Background: a rail trolley's driven rollers and its two path wheels share one line. The axle itself stands still and everything turns on it.

Requirements, measured from the axle's middle:
- The chassis sides have inner faces at 377 mm each way. A slotted shim, nominally 3 mm, fills each gap. An M10 x 25 bolt comes through each 3 mm side.
- On each end sit, in order from 302 mm out: a sealed ball bearing 25 x 47 x 12 for the drive tube, a 7 mm spacer, a 48 mm wheel hub on two more such bearings with a 24 mm spacer between their inner rings, and a 5 mm spacer.
- The bearings' inner rings are 32 mm outside and must slide on by hand.
- The drive tube turns round the axle with a 44.3 mm bore.
- Load: up to 2 kN at each drive tube bearing.
- Damp greenhouse air; 150 a year.

Bright C45 bar, turned and zinc-plated, is straight enough to need cutting only at its ends. The axle is 748 mm long, which leaves 3 mm for the shim at each side.

Each journal is 72 mm long, exactly the stack of bearings, hub and spacers. The shim therefore keeps the inner rings in place against the shoulder. At 24.98 mm the journals let the rings slide on.

The middle stays 30 mm thick. That makes a 2.5 mm shoulder for the first bearing, still inside its 32 mm inner ring, and leaves 7 mm to the drive tube.

The bearing's middle lies 69 mm from the chassis side, so the journal bends with 2,000 x 69 = 138 N m, or 90 MPa. The load doesn't rotate, and C45 carries this easily. The M10 threads are 26 mm deep, and the bolts reach 19 mm into them.

The part in CadQuery (millimetres):

```python
"""Rear axle. It lies along z with one end at z = 0, so its middle is at z = 374."""

import math
import cadquery as cq

SHEET = 3
LEAD = 0.5  # lead-in chamfer
HALF_WIDTH = 380
INSIDE_Y = HALF_WIDTH - SHEET
GAUGE, WIDE_GAUGE, PIPE, SIDE_PLAY = 425, 550, 51, 4  # two rail gauges between pipe centres, the pipe's diameter and the flanges' side play
HUB_COLLAR = 8
OUTER_FLANGE = 10
FLANGE_TAPER = 3
FLANGE_H = 12
PIPE_SHOULDER = math.sqrt(FLANGE_H * (PIPE - FLANGE_H))  # half the pipe's width at a flange's rim
TREAD_Y = round(GAUGE / 2 - PIPE_SHOULDER - SIDE_PLAY + FLANGE_TAPER)
TREAD_L = math.floor((WIDE_GAUGE + PIPE) / 2 + SIDE_PLAY) - TREAD_Y
ROLLER_Y, ROLLER_L = TREAD_Y - HUB_COLLAR, HUB_COLLAR + TREAD_L + OUTER_FLANGE
AXLE_D = 30
JOURNAL = 25
BEARING_W = 12
AXLE_BOLT = 10
AXLE_TAP = 26
AXLE_SHIM = 3
AXLE_END_Y, BEARING_Y = INSIDE_Y - AXLE_SHIM, ROLLER_Y + ROLLER_L - BEARING_W
JOURNAL_PLAY = 0.02


def tapped_end(d, depth):
    """A blind thread below z = 0 with its countersink and the tap drill's run-out."""
    core = {8: 6.8, 10: 8.5}[d] / 2
    return (
        cq.Workplane("XZ")
        .polyline([
            (0, 0),
            (d / 2 + 0.3, 0),
            (d / 2, -0.3),
            (d / 2, -depth),
            (core, -depth),
            (core, -depth - 5),
            (0, -depth - 5 - core * math.tan(math.radians(20))),
        ])
        .close()
        .revolve(360, (0, 0), (0, 1))
    )


def axle(length, first, second):
    """A fixed axle with a journal and an M10 thread at each end."""
    shaft = (
        cq.Workplane("XY")
        .circle((JOURNAL - JOURNAL_PLAY) / 2)
        .extrude(length)
        .edges("<Z or >Z")
        .chamfer(2 * LEAD)
    )
    body = cq.Workplane("XY", origin=(0, 0, first)).circle(AXLE_D / 2).extrude(length - first - second)
    thread = tapped_end(AXLE_BOLT, AXLE_TAP)
    return (
        shaft.union(body)
        .cut(thread.translate((0, 0, length)))
        .cut(thread.rotate((0, 0, 0), (1, 0, 0), 180))
    )


REAR_AXLE = (2 * AXLE_END_Y, AXLE_END_Y - BEARING_Y, AXLE_END_Y - BEARING_Y)

result = axle(*REAR_AXLE)
```
